A quick-exhaust valve sits on top of a manipulator's forearm and lets the elbow brake close fast. The forearm's wall is only 4 mm thick, too thin for the valve's thread. Give the valve a proper seat.

The datum is the valve's axis on the wall's top face. The valve has a G3/8 male thread, 10 mm long, and a body of 26 x 24 mm that must bear all round. A 20 mm hole in the wall lies on the same axis, and a hose comes up through it. The flat of the wall ends 20 mm to one side of the axis. The forearm is a welded steel frame. Air at 7 bar, 8 at most. 60 a year.

What is missing is thread depth, so I add a small block to the wall: S235, 32 x 32 x 10 mm, cut from plate and threaded G3/8 right through. 10 mm takes the valve's whole thread.

32 mm is wider than the valve's 26 x 24 mm body, so the body bears all round. It also covers the 20 mm hole with 6 mm to spare on each side, where the weld runs clear of the thread. Half the width is 16 mm, so the pad stays on the flat of the wall, which ends at 20 mm.

Beside the thread 7.7 mm of steel remains, far more than 8 bar needs. The corners are rounded by 5 mm, so the weld can run round without stopping. Mild steel welds easily, and the load asks for nothing better.

CAD program (CadQuery, mm):

```python
"""Exhaust pad."""

import cadquery as cq

G38 = 16.66  # ISO 228 G3/8
EXHAUST_PAD_T = 10

result = (
    cq.Workplane("XY")
    .rect(32, 32)
    .extrude(EXHAUST_PAD_T)
    .edges("|Z")
    .fillet(5)
    .faces(">Z")
    .workplane(origin=(0, 0, EXHAUST_PAD_T))
    .hole(G38)
)
```
